When an over-centre latch locks a drone's folding arm, its hardened 4 mm cross pin slides over this sprung piece, which must stay in place when the latch is open. Along its axis from the joint's face, the lip that houses it has a 4.2 mm hole through a 2 mm wall, then a 10.3 mm pocket to 7 mm; a disc-spring stack of 5.2 mm bore, 10 mm outside, 4.5 mm free length and 300 N/mm stands on that wall; and the pin's near side stops at 9.4 mm, 2.4 mm off the axis, after passing dead centre 0.42 mm nearer the face, between lever cheeks 10.4 mm apart that reach in to 7.8 mm. It needs about 200 N when shut, works in spray and dust, and is made 1,200 times a year.

The piece is a small plunger, all round, so I turn it. The pin rubs under load: at dead centre about 320 N on a 9 mm line gives some 790 MPa of contact pressure. That calls for hardened steel, and 420 stainless at 48 HRC also resists the spray.

The face is 9 mm across. It passes between the cheeks and still supports the pin 2.4 mm off centre. Behind it a 10 mm flange presses the springs. Its back lies 5.82 mm from the joint's face, which leaves the stack 3.82 mm long: 0.68 x 300 = 204 N.

A 5 mm guide centres the springs, except the disc on the wall: it ends 0.7 mm short of the wall, and that disc stands only 0.64 mm high when shut. The pin needs 0.42 mm, which the gap allows, and the shoulder stops the keeper if the joint is wrenched. With a sharp end on the guide, the latch could jam before centre: the disc can shift 0.15 mm in its pocket and the stem 0.1 mm in its hole, but the guide has only 0.1 mm around it in the bore, so a sharp end could catch the disc by 0.15 mm. A 0.2 mm x 45° chamfer therefore leads the guide into the bore; this still leaves a 4.6 mm shoulder over the 4.2 mm hole. The 4 mm stem runs through the wall to a groove for a 3.2 mm E-clip, which retains it after 0.4 mm of outward travel.

CAD program (CadQuery, mm):

```python
"""Latch keeper."""

from math import cos, radians, sin
import cadquery as cq

LEVER_X = 18
DRAW_PIN_D = 4
DRAW_R = 7
PAST_CENTRE = 20
DRAW_AT = (-DRAW_R * cos(radians(PAST_CENTRE)), DRAW_R * sin(radians(PAST_CENTRE)))
KEEPER_FACE = LEVER_X + DRAW_AT[0] - DRAW_PIN_D / 2
KEEPER_NOSE, KEEPER_FLANGE, KEEPER_GUIDE_D, KEEPER_STEM_D, KEEPER_WALL = (9, 2), (10, 1.6), 5, 4, 2
KEEPER_BACK = KEEPER_FACE - KEEPER_NOSE[1] - KEEPER_FLANGE[1]
KEEPER_IN, KEEPER_OUT = 0.7, 0.4  # its travel from shut, to its shoulder and to its clip
KEEPER_LEAD = 0.2  # chamfer that leads the guide into the disc on the wall
KEEPER_GROOVE, KEEPER_COLLAR = (3.2, 0.7), 0.8  # DIN 6799 size 3.2
KEEPER_TIP = -KEEPER_OUT - KEEPER_GROOVE[1] - KEEPER_COLLAR

KEEPER_PROFILE = [
    (KEEPER_STEM_D / 2 - 0.3, KEEPER_TIP),
    (KEEPER_STEM_D / 2, KEEPER_TIP + 0.3),
    (KEEPER_STEM_D / 2, -KEEPER_OUT - KEEPER_GROOVE[1]),
    (KEEPER_GROOVE[0] / 2, -KEEPER_OUT - KEEPER_GROOVE[1]),
    (KEEPER_GROOVE[0] / 2, -KEEPER_OUT),
    (KEEPER_STEM_D / 2, -KEEPER_OUT),
    (KEEPER_STEM_D / 2, KEEPER_WALL + KEEPER_IN),
    (KEEPER_GUIDE_D / 2 - KEEPER_LEAD, KEEPER_WALL + KEEPER_IN),
    (KEEPER_GUIDE_D / 2, KEEPER_WALL + KEEPER_IN + KEEPER_LEAD),
    (KEEPER_GUIDE_D / 2, KEEPER_BACK),
    (KEEPER_FLANGE[0] / 2, KEEPER_BACK),
    (KEEPER_FLANGE[0] / 2, KEEPER_FACE - KEEPER_NOSE[1]),
    (KEEPER_NOSE[0] / 2, KEEPER_FACE - KEEPER_NOSE[1]),
    (KEEPER_NOSE[0] / 2, KEEPER_FACE),
]

keeper = (
    cq.Workplane("XZ")
    .polyline([(0, KEEPER_TIP), *KEEPER_PROFILE, (0, KEEPER_FACE)])
    .close()
    .revolve(360, (0, 0, 0), (0, 1, 0))
)

result = keeper
```
